This is the main floor of a six-rotor drone, 1,000 a year: it clamps six arm roots up to 18.6 mm wide from above, against a bottom plate, and carries 2 N of electronics. In x aft and y sideways from a centre-line point, each side has M3 arm screws at (−90.14, 19.54), (−94.05, 28.75), (−36.16, 18.49), (−32.34, 31.64), (16.49, 9.62), (29.41, 10.69) and (23.00, 20.83), a 5 mm deck post on an M3 screw at (−142.8, 23), two more such posts on the second and last of the arm screws, and a camera bracket's tab, 6 mm wide and 1.5 mm thick, at (−139, 15.5). The arms head at 113°, 73.8° and 32.3° from +x and put up to 1.2 N m into a root; the controller's M3 screws stand on a 30.5 mm square about (−15.2, 0), with a 16 mm bundle of leads passing through its middle.

One flat sheet can do all of this, so the plate is routed from 1.5 mm phenolic laminate, holes first.

From the front arms back it is a 55 mm body with 19 mm wide lobes over the front and side roots. Ahead of them it runs on as a shelf for the bracket and front posts.

Holes through the arms are 3.05 mm with a lead-in below, because they set the arms' headings. The front posts and the controller only need ordinary 3.2 mm holes.

The bracket's tabs stand in slots 0.1 mm larger each way. A round cutter can't leave square corners, so these are relieved sideways at R0.8.

Five windows down the middle leave ribs 5.5 mm wide and save mass away from the screws. A 19 mm bore in the controller's square passes the leads, and 1.5 mm slots along the sides take straps and ties.

CAD program (CadQuery, mm):

```python
"""Middle plate."""

import math
import cadquery as cq

PLATE_T = 1.5
M3_CLEAR = 3.2
ROOT_HOLE = 3.05  # fitted to M3, and drilled within 0.02 of place: the bolts set each arm's heading
LEAD_IN = 0.3  # chamfer under each fitted hole
STRAP_W, STRAP_L = 1.5, 24  # slots for straps and cable ties
RELIEF_R = 0.8
MOTOR = {"front": (-122.3, 95.3), "side": (1.7, 148.8), "rear": (112, 70)}
HEADING = {"front": 113, "side": 73.8, "rear": 32.3}
BOLTS = {"front": [(-82.3, 0)], "side": [(-135.7, 0), (-122, 0)], "rear": [(-113, 0), (-101.5, -6)]}
POST_SEAT = {"front": (-72.3, 0), "rear": (-101.5, 6)}  # here a post's screw is also an arm bolt
LOBE_U = {"front": -67.3, "side": -117.5, "rear": -97}  # where the arm leaves the plates
BODY_HALF, NOSE_X, NOSE_HALF, SHELF_HALF = 27.5, -167, 28.5, 26
STEP_X, SHELF_END_X = (-141, -134), -105.5  # the step behind the front posts, and where the front lobe begins
LOBE_HALF = 9.5
WAIST_X = (-79.5, -51, -15)  # where the lobes leave the body's sides
TAIL_X, TAIL_R = 31.5, 12
FRONT_POST = (-142.8, 23)
NOSE_WINDOW = (-158.3, 13.8, 10.6, 19.5)  # x, y, length, width
LEAD_WINDOW = (-147.2, 6.5, 15)  # x, length, width
FRONT_BORE = (-129.5, 13)  # x, diameter
LADDER_X, LADDER_PITCH, LADDER_COUNT, LADDER_L, LADDER_W, LADDER_R = -80, 17.2, 5, 11.7, 24.6, 4
REAR_WINDOW_X, REAR_WINDOW_L = 6.8, 8.4
STACK_X, STACK_BORE = -15.2, 19
STACK_SQUARE = 30.5  # flight controller, M3 on 30.5 x 30.5
TIE_HOLES, TIE_HOLE_D = (57.4, 34), 2.5
MIDDLE_SLOTS = [(-125.8, 17.3, 19), (-66.5, 19.5, STRAP_L), (STACK_X, 14, 18)]  # x, y, length
BRACKET_X = -139
TAB_Y, TAB_W = 15.5, 6
TAB_PLAY = 0.1  # in the slots, both ways


def rounded(corners):
    """A polygon of (x, y, radius) corners."""
    points = [(x, y) for x, y, _ in corners]
    sketch = cq.Sketch().polygon(points + points[:1])
    for x, y, r in corners:
        sketch = sketch.reset().vertices(cq.selectors.NearestToPointSelector((x, y, 0))).fillet(r)
    return sketch.reset()


def symmetric(half):
    """A polygon from the corners of its half above the x axis."""
    return rounded(half + [(x, -y, r) for x, y, r in reversed(half) if y])


def both_sides(points):
    return [(x, side * y) for x, y in points for side in (1, -1)]


def on_arm(arm, u, v):
    """Where a point of a right arm lies in the frame."""
    x, y = MOTOR[arm]
    a = math.radians(HEADING[arm])
    return x + u * math.cos(a) - v * math.sin(a), y + u * math.sin(a) + v * math.cos(a)


BOLT_XY = both_sides([on_arm(arm, *at) for arm in BOLTS for at in BOLTS[arm]])
ROOT_POST_XY = both_sides([on_arm(arm, *at) for arm, at in POST_SEAT.items()])
FRONT_POST_XY = both_sides([FRONT_POST])


def lobes():
    """The edge that both lower plates share, from the front arm's lobe to the tail."""
    rear_x, rear_y = on_arm("rear", LOBE_U["rear"], 0)
    return [
        (*on_arm("front", LOBE_U["front"], LOBE_HALF), 1),
        (*on_arm("front", LOBE_U["front"], -LOBE_HALF), 1),
        (WAIST_X[0], BODY_HALF, 2),
        (WAIST_X[1], BODY_HALF, 2),
        (*on_arm("side", LOBE_U["side"], LOBE_HALF), 1),
        (*on_arm("side", LOBE_U["side"], -LOBE_HALF), 1),
        (WAIST_X[2], BODY_HALF, 2),
        (rear_x - (BODY_HALF - rear_y) * math.tan(math.radians(HEADING["rear"])), BODY_HALF, 1.5),
        (*on_arm("rear", LOBE_U["rear"], -LOBE_HALF), 1.5),
        (TAIL_X, 0, TAIL_R),
    ]


def tab_slot():
    """Square-ended slot for a tab of the camera bracket, with its corners relieved sideways."""
    x, y = (PLATE_T + TAB_PLAY) / 2, (TAB_W + TAB_PLAY) / 2
    r = RELIEF_R
    return (
        cq.Workplane("XY")
        .moveTo(-x, y)
        .lineTo(x, y)
        .threePointArc((x + r, y - r), (x, y - 2 * r))
        .lineTo(x, -y + 2 * r)
        .threePointArc((x + r, -y + r), (x, -y))
        .lineTo(-x, -y)
        .threePointArc((-x - r, -y + r), (-x, -y + 2 * r))
        .lineTo(-x, y - 2 * r)
        .threePointArc((-x - r, y - r), (-x, y))
        .close()
        .extrude(PLATE_T)
    )


def windows(points, length, width, radius):
    """Cutters for windows with rounded corners."""
    return (
        cq.Workplane("XY")
        .pushPoints(points)
        .rect(length, width)
        .extrude(PLATE_T)
        .edges("|Z")
        .fillet(radius)
    )


outline = symmetric([
    (NOSE_X, NOSE_HALF, 3),
    (STEP_X[0], NOSE_HALF, 4),
    (STEP_X[1], SHELF_HALF, 4),
    (SHELF_END_X, SHELF_HALF, 1.5),
    *lobes(),
])
part = cq.Workplane("XY").placeSketch(outline).extrude(PLATE_T)

ladder = [(LADDER_X + (i - (LADDER_COUNT - 1) / 2) * LADDER_PITCH, 0) for i in range(LADDER_COUNT)]
part = (
    part
    .cut(windows(both_sides([NOSE_WINDOW[:2]]), *NOSE_WINDOW[2:], 3))
    .cut(windows([(LEAD_WINDOW[0], 0)], *LEAD_WINDOW[1:], 2))
    .cut(windows(ladder, LADDER_L, LADDER_W, LADDER_R))
    .cut(windows([(REAR_WINDOW_X, 0)], REAR_WINDOW_L, LADDER_W, 3.5))
)
for x, d in (FRONT_BORE, (STACK_X, STACK_BORE)):
    part = part.cut(cq.Workplane("XY").center(x, 0).circle(d / 2).extrude(PLATE_T))
for x, y, length in MIDDLE_SLOTS:
    part = part.cut(
        cq.Workplane("XY").pushPoints(both_sides([(x, y)])).slot2D(length, STRAP_W).extrude(PLATE_T)
    )
for x, y in both_sides([(BRACKET_X, TAB_Y)]):
    part = part.cut(tab_slot().translate((x, y, 0)))

# the fitted holes are countersunk from below
below = cq.Workplane(cq.Plane(origin=(0, 0, 0), xDir=(1, 0, 0), normal=(0, 0, -1)))
part = (
    part.copyWorkplane(below)
    .pushPoints([(x, -y) for x, y in BOLT_XY + ROOT_POST_XY])
    .cskHole(ROOT_HOLE, ROOT_HOLE + 2 * LEAD_IN, 90)
)

part = (
    part
    .cut(cq.Workplane("XY").pushPoints(FRONT_POST_XY).circle(M3_CLEAR / 2).extrude(PLATE_T))
    .cut(
        cq.Workplane("XY", origin=(STACK_X, 0, 0))
        .rarray(STACK_SQUARE, STACK_SQUARE, 2, 2)
        .circle(M3_CLEAR / 2)
        .extrude(PLATE_T)
    )
    .cut(
        cq.Workplane("XY", origin=(STACK_X, 0, 0))
        .rarray(*TIE_HOLES, 2, 2)
        .circle(TIE_HOLE_D / 2)
        .extrude(PLATE_T)
    )
)

result = part
```
